Toothed wheel that locks the rope spool of a wearable lifting aid. Angles are about its axis; heights run from its lower face.

- Bore: takes a pressed plain bearing of 10 mm outside diameter.
- The spool sits on the upper face, with two 4 mm pegs, 2.6 mm long, at 19 mm radius, 145° and 275°.
- Three 3 mm countersunk screws, heads 6 mm, enter from below at 19 mm radius, 90°, 215° and 325°. Heads must lie flush.
- The pawl is 3 mm thick and level with the wheel. Its nose reaches in to 30.7 mm radius, 3.3° wide there and 3.7° at 33 mm. Its body clears a 67 mm circle. It pivots at 38.5 mm radius, 28° counter-clockwise from its nose, seen from above, and springs press it in with about 60 N mm.
- Torque: 9.9 N m counter-clockwise, seen from above, 0.2 backward.
- The rope lies at 30.9 mm radius and must lock at least every 6 mm.
- A loaded pawl must not slip out; an unloaded one must lift freely.
- Sweat, 0 to 50 °C. 4,000 a year.

Locking every 6 mm at 30.9 mm radius needs at least 33 notches. I take 36, one each 10°, or 5.4 mm of rope.

The tips lie at 33 mm radius and the roots at 29.8 mm, which leaves 0.9 mm under the pawl's nose. The loaded face is undercut by 0.5° of the wheel, so torque draws the pawl in. The back leans by only 1.2°, so 0.2 N m the other way pushes the pawl out with about 48 N mm, friction aside. Its springs press it in with 60, so it holds that way too. Roots are filleted at 0.8 mm.

With the load on the very tip, 299 N × 3.2 mm on a root of 3 × 2.8 mm gives about 245 MPa. That and the sliding of the pawl call for hardened steel, and sweat for stainless, so it is 420. The blank is laser cut with stock on the teeth, milled and hardened, and its bore is ground afterwards to true the bearing seat.

Peg holes are 4.1 mm. Screw holes are 3.2 mm, countersunk at 90° from below.

The part in CadQuery (millimetres):

```python
"""Ratchet."""

from math import cos, radians, sin
import cadquery as cq

BUSH_D = 10
RATCHET_THICK = 3
TEETH = 36
TIP_R = 33
ROOT_R = 29.8
ROOT_FILLET = 0.8
UNDERCUT, ROOT_LAND, BACK_LEAN = 0.5, 4.6, 1.2
SPOOL_BOSS_R = 19
SPOOL_SCREWS = (90, 215, 325)
SPOOL_PEGS = (145, 275)
PEG_D = 4
PEG_HOLE, RATCHET_SCREW_HOLE, RATCHET_SINK = PEG_D + 0.1, 3.2, 6


def polar(radius, angle):
    return radius * cos(radians(angle)), radius * sin(radians(angle))


def ratchet_outline():
    """Sharp corners of the notches, counter-clockwise: top and root of the face, root and top of the back."""
    notch = (TIP_R, UNDERCUT), (ROOT_R, 0), (ROOT_R, ROOT_LAND), (TIP_R, ROOT_LAND + BACK_LEAN)
    return [polar(radius, k * 360 / TEETH + angle) for k in range(TEETH) for radius, angle in notch]


wheel = (
    cq.Workplane("XY")
    .polyline(ratchet_outline())
    .close()
    .extrude(RATCHET_THICK)
    .edges("|Z")
    .filter(lambda edge: edge.Center().Length < ROOT_R + 1)
    .fillet(ROOT_FILLET)
)

ratchet = (
    wheel.faces(">Z")
    .workplane(origin=(0, 0, 0))
    .hole(BUSH_D)
    .pushPoints([polar(SPOOL_BOSS_R, angle) for angle in SPOOL_PEGS])
    .hole(PEG_HOLE)
    # seen from below, the angles run the other way
    .faces("<Z")
    .workplane(origin=(0, 0, 0))
    .pushPoints([polar(SPOOL_BOSS_R, -angle) for angle in SPOOL_SCREWS])
    .cskHole(RATCHET_SCREW_HOLE, RATCHET_SINK, 90)
)

result = ratchet
```
